A robot arm stands on a 10 mm deck, which is too thin to hold its bolts. This piece lies under the deck and takes them. Positions are in mm from the arm's vertical axis.
- Three M16 bolts come down from above at (−204, 0) and (210, ±198). They reach 21 below the deck's underside.
- The arm tips its base by up to 2 kN m in any direction.
- Two cross tubes, 100 deep, run along y on either side. They stand 530 apart, face to face, centred on the axis. The load should pass into them as well as into the deck.
- Nobody can hold a nut underneath.
- One per cell, 100 cells a year.

The worst pull comes when the arm tips the base about the line through two bolts. The third lies 357 from that line, so it takes 2,000/0.357 = 5.6 kN.

A plate 25 thick is tapped right through at all three places. The bolts engage 21 mm, or 1.3 diameters, and no nuts are needed.

The plate is 530 long, so it fills the gap and can be welded to both tubes and the deck. At 500 wide it leaves 52 beyond the rear bolts. S235 suits the welding. The outline is laser cut, with corners of radius 10 and edges chamfered 0.5.

CAD program (build123d, mm):

```python
"""Arm pad."""

import math
from collections import namedtuple
from build123d import *

Cut = namedtuple("Cut", "kind side at spots d depth core", defaults=[0])
PITCH = {3: 0.5, 4: 0.7, 5: 0.8, 6: 1, 8: 1.25, 10: 1.5, 12: 1.75, 16: 2}
WAY = {"+X": (1, 0, 0), "-X": (-1, 0, 0), "+Y": (0, 1, 0), "-Y": (0, -1, 0), "+Z": (0, 0, 1), "-Z": (0, 0, -1)}
LEAD = 0.5
EDGE_BREAK = 0.5  # on the plate's cut edges
DRILL_POINT = 140
DOT_POINT = 118


def polar(r, angle, about=(0, 0)):
    return about[0] + r * math.cos(math.radians(angle)), about[1] + r * math.sin(math.radians(angle))


def oblong(u0, v0, u1, v1, r):
    """The corner circles of a rounded rectangle."""
    return [(u0 + r, v0 + r, r), (u1 - r, v0 + r, r), (u1 - r, v1 - r, r), (u0 + r, v1 - r, r)]


def above(side, at, height):
    return at + height * sum(WAY[side])


PAD_L, PAD_W, PAD_T = 530, 500, 25  # under the deck
ARM_BOLTS = [(-204, 0), (210, -198), (210, 198)]  # three M16
PAD_TAPS = Cut("tap", "+Z", PAD_T, ARM_BOLTS, 16, PAD_T + 5)


def point(side, at, spot):
    """The point at this level along the side's axis, and at this spot on the other two."""
    spot = list(spot)
    spot.insert("XYZ".index(side[1]), at)
    return tuple(spot)


def facing(side, at=0, spot=(0, 0)):
    """A place whose z points to that side."""
    x_dir = {"+X": (0, 0, -1), "-X": (0, 0, 1)}.get(side, (1, 0, 0))
    return Plane(point(side, at, spot), x_dir, WAY[side]).location


def mouths(cut, lift=0):
    return [facing(cut.side, above(cut.side, cut.at, lift), spot) for spot in cut.spots]


def across(y):
    """The plane at this y, drawn in x and z; it looks to -y."""
    return Plane.XZ.offset(-y)


def polygon(points):
    face = Face(Wire.make_polygon(points))
    return face if face.normal_at().Z > 0 else Face(Wire.make_polygon(points[::-1]))


def half_section(points):
    return Plane.XZ * polygon(points)


def hull(circles):
    """The outline that a band takes round circles (u, v, radius), given anticlockwise. One of negative radius presses on its back."""
    pairs = list(zip(circles, circles[1:] + circles[:1]))
    normals = [math.degrees(math.atan2(b[1] - a[1], b[0] - a[0]) - math.acos((a[2] - b[2]) / math.dist(a[:2], b[:2]))) for a, b in pairs]
    edges = []
    for (a, b), n, following in zip(pairs, normals, normals[1:] + normals[:1]):
        edges.append(Edge.make_line(polar(a[2], n, a), polar(b[2], n, b)))
        edges.append(Edge.make_three_point_arc(*(polar(b[2], n + (following - n) % math.copysign(360, b[2]) * k, b) for k in (0, 0.5, 1))))
    return Face(Wire(edges))


def thread_pitch(cut):
    return cut.core or PITCH[cut.d]


def drill_size(cut):
    """The drill for a hole, and how deep its full diameter goes."""
    if cut.kind == "tap":
        return round(cut.d - thread_pitch(cut) + 0.01, 1), cut.depth + 3 * thread_pitch(cut)
    return (round(cut.d - 0.15, 2), cut.depth + 1) if cut.kind == "ream" else (cut.d, cut.depth)


def machined(*cuts):
    """The solids that these features take away."""
    solids = []
    for cut in cuts:
        r, floor = cut.d / 2, -cut.depth
        if cut.kind in ("face", "pocket", "slot"):
            plane = {"X": Plane.YZ.offset(cut.at), "Y": across(cut.at), "Z": Plane.XY.offset(cut.at)}[cut.side[1]]
            (u0, v0), (u1, v1) = cut.spots
            if cut.kind == "face":
                outline = polygon([(u0, v0), (u1, v0), (u1, v1), (u0, v1)])
            else:
                outline = hull(oblong(u0, v0, u1, v1, r) if cut.kind == "pocket" else [(u0, v0, r), (u1, v1, r)])
            solids.append(Solid.extrude(plane * outline, Vector(WAY[cut.side]) * floor))
            continue
        if cut.kind in ("drill", "tap", "ream"):
            d, depth = drill_size(cut)
            wall = [(r, 0), (r, floor)] + ([] if cut.kind == "drill" else [(d / 2, floor), (d / 2, -depth)])
            outline = [(0, 0), *wall, (0, -depth - d / 2 / math.tan(math.radians(DRILL_POINT / 2)))]
        elif cut.kind == "dot":
            outline = [(0, 0), (r, 0), (r, floor), (0, floor - r / math.tan(math.radians(DOT_POINT / 2)))]
        elif cut.kind == "seat":
            outline = [(0, 0), (r + LEAD, 0), (r, -LEAD), (r, floor), (0, floor)]
        elif cut.kind == "boss":
            outline = [(cut.core / 2 - LEAD, 0), (r, 0), (r, floor), (cut.core / 2, floor), (cut.core / 2, -LEAD)]
        else:
            inner = cut.core / 2 if cut.kind == "ring" else 0
            outline = [(inner, 0), (r, 0), (r, floor), (inner, floor)]
        tool = Solid.revolve(half_section(outline), 360, Axis.Z)
        solids += [place * tool for place in mouths(cut)]
    return solids


def machine(*cuts):
    """Takes these features out of the piece that is being built, one after the other."""
    for cut in cuts:
        add(machined(cut), mode=Mode.SUBTRACT)


with BuildPart() as pad:
    with BuildSketch():
        RectangleRounded(PAD_L, PAD_W, 10)
    extrude(amount=PAD_T)
    chamfer(pad.edges().filter_by(Plane.XY), EDGE_BREAK)
    machine(PAD_TAPS)

result = pad.part
```
